The free end of a ball screw turns at up to 3,000 rpm inside a hollow steel rod that slides 180 mm along it, and needs something to steady it. From the shoulder of the screw's tip, a 10 mm journal stands 5 mm high, with an M6 thread in its end, 15 mm deep; the rod's bore is 25 mm. With the rod at rest on its lower buffer, its closed end is 33.5 mm above the shoulder; the hardest stop presses the buffer in by 10 mm and brings it down to 23.5 mm. Air must get past as the rod moves. The part also keeps the ball nut from running off the 20 mm screw during assembly. Side load is light, grease from the screw is present, and 600 are required each year.

At 3,000 rpm the rim rubs at about 3.9 m/s if it touches the steel bore, so the guide is phosphor bronze, turned from bar.

Its diameter is 24.6 mm, which leaves 0.2 mm all round in the 25 mm bore. That is wider than the 20 mm screw, so the nut cannot leave. At 17 mm long it stays 16.5 mm short of the rod's closed end at rest, and 6.5 mm short in the hardest stop.

The socket for the journal is 5.5 mm deep. The guide therefore seats on the screw's shoulder and not on the journal's end. An M6 × 16 cap screw, sunk 6.5 mm, clamps it through 5 mm of bronze and reaches over 10 mm into the thread.

Air passes mainly round the rim, through about 16 mm². Two 3 mm holes on an 18 mm circle add little, since the shoulder of the 20 mm screw covers most of their mouths. They keep about 2 mm of wall to the screw's recess and to the outside.

The part in CadQuery (millimetres):

```python
"""Tip guide. Steadies the screw's tip in the rod, and keeps the nut from running off; its screw is set with thread-locker."""

import cadquery as cq

CLEAR = {4: 4.5, 5: 5.5, 6: 6.6, 8: 9, 10: 11, 12: 13.5}
LEAD_IN = 0.5
TIP_D = 10
TIP_L = 5
GUIDE_D, GUIDE_L, GUIDE_VENTS, GUIDE_VENT_D, GUIDE_HEAD = 24.6, 17, 18, 3, (11, 6.5)


def section(points):
    """Half a turned piece's section, from (diameter, height) points."""
    return cq.Workplane("XZ").polyline([(d / 2, z) for d, z in points]).close()


GUIDE_OUTSIDE = [(GUIDE_D - 2 * LEAD_IN, 0), (GUIDE_D, LEAD_IN), (GUIDE_D, GUIDE_L - 1), (GUIDE_D - 2, GUIDE_L)]

guide = (
    section([(0, 0), *GUIDE_OUTSIDE, (0, GUIDE_L)])
    .revolve(360, (0, 0), (0, 1))
    .faces("<Z").workplane()
    .hole(TIP_D, TIP_L + 0.5)
    .faces("<Z").edges(cq.selectors.RadiusNthSelector(0))
    .chamfer(LEAD_IN)
    .faces(">Z").workplane(origin=(0, 0, GUIDE_L))
    .cboreHole(CLEAR[6], *GUIDE_HEAD)
    .faces(">Z").workplane(origin=(0, 0, GUIDE_L))
    .polarArray(GUIDE_VENTS / 2, 0, 360, 2)
    .hole(GUIDE_VENT_D)
)

result = guide
```
